Two of these side plates clamp the rear leg of a field robot between them and join the bracket's foot plate to its head plate, 379 mm higher. Take x forward and z up from the foot plate's top, with x = 0 where the leg's axis meets the head plate. The leg is 40 mm square and rakes 8 degrees, its foot toward the rear.

Two M8 bolts cross leg and cheeks at (-41, 88) and (-8, 320). The foot plate offers room from x = -84 to -19, the head plate from -80 to 100; both joints are welded. A wheel held fast puts 600 N backward and 600 N upward on the leg at the soil, at (-339, -803), shared by the two cheeks. Outdoor use; 48 a year.

The moment grows toward the head plate, where it is 600 N x 1.18 m + 600 N x 0.34 m = 912 N m, or 456 N m for each cheek. So the cheek widens upward, from 53 mm at the foot to 156 at the head. In 4 mm plate the top seam then sees about 28 MPa, which suits welded aluminium.

I laser cut it from 6061-T6. The front edge slopes forward more steeply than the leg, which puts the extra width ahead of it. There a three-cornered window with rounded corners takes out metal that does not clamp the leg. Through this window and the upper bolt hole, even if the cheeks carry the whole moment, the stress is about 40 MPa.

The bolt holes are 9 mm. Nothing is handed, so one shape serves both faces of both legs.

The part in build123d (millimetres):

```python
"""Rear cheek, drawn flat: x is forward, and y is up from the foot plate's top."""

import math
from build123d import *

DECK_Z = 1190
PLATE_T = 6
HEAD_T = 8
CHEEK_T = 4
BRACKET_Z = 797  # underside of the foot plates
FOOT_TOP, HEAD_Z = BRACKET_Z + PLATE_T, DECK_Z - HEAD_T
BRACKET_H = HEAD_Z - FOOT_TOP
RAKE = 8
CASTER_R = 190
DROP = 145
SWIVEL_Z = CASTER_R + DROP
SWIVEL_L = 110
KNEE_Z = SWIVEL_Z + SWIVEL_L
REAR_LEG_L = (HEAD_Z - KNEE_Z) / math.cos(math.radians(RAKE))
REAR_BOLTS = (450, 685)  # up the leg
CLEAR = {3: 3.4, 4: 4.5, 5: 5.5, 6: 6.6, 8: 9, 10: 11}


def outline(corners, radius=0, plane=Plane.XY):
    """A polygon with round corners; a corner's third number is a radius of its own."""
    with BuildSketch() as flat:
        with BuildLine():
            Polyline([c[:2] for c in corners], close=True)
        make_face()
        for corner in corners:
            if r := (corner[2] if len(corner) > 2 else radius):
                fillet(flat.vertices().sort_by_distance((*corner[:2], 0))[0], r)
    face = flat.face()
    return plane * (face if face.normal_at().Z > 0 else -face)


rake = math.radians(RAKE)
with BuildPart() as cheek:
    with BuildSketch():
        add(outline([(-78, 0), (-25, 0), (92, BRACKET_H), (-64, BRACKET_H)], 1))
        add(outline([(8, 215, 3), (54, 352), (24, 352)], 5), mode=Mode.SUBTRACT)
        with Locations(*[((up - REAR_LEG_L) * math.sin(rake), BRACKET_H + (up - REAR_LEG_L) * math.cos(rake)) for up in REAR_BOLTS]):
            Circle(CLEAR[8] / 2, mode=Mode.SUBTRACT)
    extrude(amount=CHEEK_T)

result = cheek.part
```
